Two of these, 100 a year, enclose the drives in the round base of a robot hand, and a fitter takes them off on site while pillars inside hold the hand up. Above the underside of the bottom plate (z = 0) each wraps half of that plate, which has an 85 mm flange up to z = 2 and a 78.4 mm spigot up to z = 9, and half of a lid with a 78.4 mm spigot from z = 138 to 145 under an 82 mm disc; M3 threads wait in the spigots at z = 5.5 and 141.5, 45° to either side of the shell's middle. Parts inside reach a diameter of 77.6 mm, and the servos may give off about 16 W for as long as they hold a grip. Once closed, the shells tie the lid to the plate and help to carry the hand in any attitude: at most 9 N, its weight and load together, 300 mm above z = 0.

The pillars carry the hand alone only while the shells are off. Closed, the shells are the stiffer path, so they have to carry as well as cover, guide air and come off easily. With the hand held level, 9 N at 300 mm is 2.7 N m. Even if each half bends alone, that is about 1 MPa in the wall beside the slots. A screw takes at most 2700 / 82 = 33 N, or 6 MPa where it bears on the wall. PA12 stands both with ease. Sintered PA12 suits 100 a year, and printing it upright keeps it round.

It is half a tube, 82 mm outside to run flush with the lid, with a 1.8 mm wall and 142.2 mm high, from z = 2.4 to 144.6. Each half stops 0.2 mm short of the middle plane, so the pair closes with a 0.4 mm seam. The ends have a gap too, 0.4 mm at each: a shell that filled the whole 143 mm between flange and disc could come out of sintering 0.3%, or 0.4 mm, too long to go in. With 0.8 mm in all, even such a half goes in with about 0.4 mm to spare. Four 3.4 mm holes take the screws, and the round edges have 0.4 mm chamfers.

For the 16 W there are two rows of seven upright slots, one centred at z = 21 and one at z = 116. Air can enter low and leave high. Each slot is 16 × 2.5 mm, too narrow for a fingertip, and together they open about 540 mm² in each half. Whether that keeps the servos cool enough is to be tested.

The model, in build123d:

```python
"""Base half shell."""

import math
from build123d import *

CUT = Mode.SUBTRACT
SEAM = 0.4                              # between the two half shells
END_GAP = 0.4                           # from each end to the flange or disc, as sintering may add 0.4 to the height
M3_CLEAR = 3.4
BASE_H = 150
BASE_D = 82
SHELL_WALL = 1.8
BASE_SPIGOT, SPIGOT_H = BASE_D - 2 * SHELL_WALL, 7
VENT, VENT_PITCH, VENTS, VENT_ROWS = (16, 2.5), 6, 7, (21, 116)
FOOT_H = 9
TOP_H = 5
SHELL_SCREWS = (45, 135, 225, 315)
SHELL_LEVELS = (FOOT_H - SPIGOT_H / 2, BASE_H - TOP_H - SPIGOT_H / 2)


def outline(corners, grow=0):
    """A flat face through corners (u, v, radius); a corner with no radius is rounded as far as its sides allow."""
    corners = grown(corners, grow) if grow else corners
    points, count, arcs, edges = [Vector(c[0], c[1]) for c in corners], len(corners), [], []
    sides = [(points[k - 1] - at, points[(k + 1) % count] - at) for k, at in enumerate(points)]
    halves = [math.radians(back.get_angle(on)) / 2 for back, on in sides]
    wanted = [(c[2] / math.tan(h) if len(c) > 2 else 1000) * (h < 1.56) for c, h in zip(corners, halves)]
    for k, (at, (back, on), half) in enumerate(zip(points, sides, halves)):
        reach = min(wanted[k], *(side.length - min(wanted[j % count], side.length / 2) for side, j in ((back, k - 1), (on, k + 1))))
        middle = at + (back.normalized() + on.normalized()).normalized() * reach * (1 - math.sin(half)) / math.cos(half) if reach else None
        arcs.append((at + back.normalized() * reach, middle, at + on.normalized() * reach))
    for (start, middle, end), (following, _, _) in zip(arcs, arcs[1:] + arcs[:1]):
        if middle is not None:
            end = following if (following - end).length < 0.05 else end
            edges.append(Edge.make_three_point_arc(start, middle, end))
        if (following - end).length > 1e-6:
            edges.append(Edge.make_line(end, following))
    return Face(Wire(edges))


def grown(corners, by):
    """The corners of an outline that lies so much further out."""
    points, out = [Vector(c[0], c[1]) for c in corners], []
    way = math.copysign(1, sum(a.cross(b).Z for a, b in zip(points, points[1:] + points[:1])))
    for k, corner in enumerate(corners):
        a, b = (points[k] - points[k - 1]).normalized(), (points[(k + 1) % len(points)] - points[k]).normalized()
        at = points[k] + (a + b).cross(Vector(0, 0, way)) * by / (1 + a.dot(b))
        out.append((at.X, at.Y, *(r and max(r + by * math.copysign(1, a.cross(b).Z * way), 0.2) for r in corner[2:])))
    return out


def sharp(*corners):
    """Corners that are square unless they name a radius."""
    return [c if len(c) > 2 else (*c, 0) for c in corners]


def turned(*corners):
    """An (r, z) outline revolved about Z."""
    return Solid.revolve(Plane.XZ * outline(sharp(*corners)), 360, Axis.Z)


def facing(point, way):
    """A place whose Z points the given way, as a screw's head does."""
    return Plane(point, z_dir=way).location


def boss(start, end, d):
    """A cylinder between two points."""
    way = Vector(end) - start
    return Solid.make_cylinder(d / 2, way.length, Plane(start, z_dir=way))


def hole(start, end, d, lead=0):
    """A hole between two points, with a lead-in chamfer at its start."""
    if not lead:
        return boss(start, end, d)
    way, mouth = Vector(end) - start, d / 2 + lead + 0.1
    return facing(start, way) * turned((0, -0.1), (mouth, -0.1), (d / 2, lead), (d / 2, way.length), (0, way.length))


def cut(*features):
    """Takes features out of the piece being built."""
    add(list(features), mode=CUT)


def round_z(r, angle):
    """(x, y) of a point turned about Z from +X."""
    return r * math.cos(math.radians(angle)), r * math.sin(math.radians(angle))


def shell_holes(z, d, depth):
    """Radial holes for the screws that hold the half shells."""
    return [hole((*round_z(BASE_D / 2, angle), z), (*round_z(BASE_D / 2 - depth, angle), z), d) for angle in SHELL_SCREWS]


# Both halves go on last, and come off for the drums, adjusters, board and mounting bolts
low, high = FOOT_H - SPIGOT_H + END_GAP, BASE_H - TOP_H - END_GAP
with BuildPart() as shell:
    with BuildSketch(Plane.XY.offset(low)):
        Circle(BASE_D / 2)
        Circle(BASE_SPIGOT / 2, mode=CUT)
    extrude(amount=high - low)
    chamfer(shell.edges().filter_by(GeomType.CIRCLE), 0.4)
    cut(*[bore for z in SHELL_LEVELS for bore in shell_holes(z, M3_CLEAR, 2 * SHELL_WALL)])
    split(bisect_by=Plane.ZX.offset(SEAM / 2))
    with BuildSketch(Plane.XZ):
        with Locations(*[(0, z) for z in VENT_ROWS]), GridLocations(VENT_PITCH, 0, VENTS, 1):
            SlotOverall(*VENT, rotation=90)
    extrude(amount=-BASE_D, mode=CUT)

result = shell.part
```
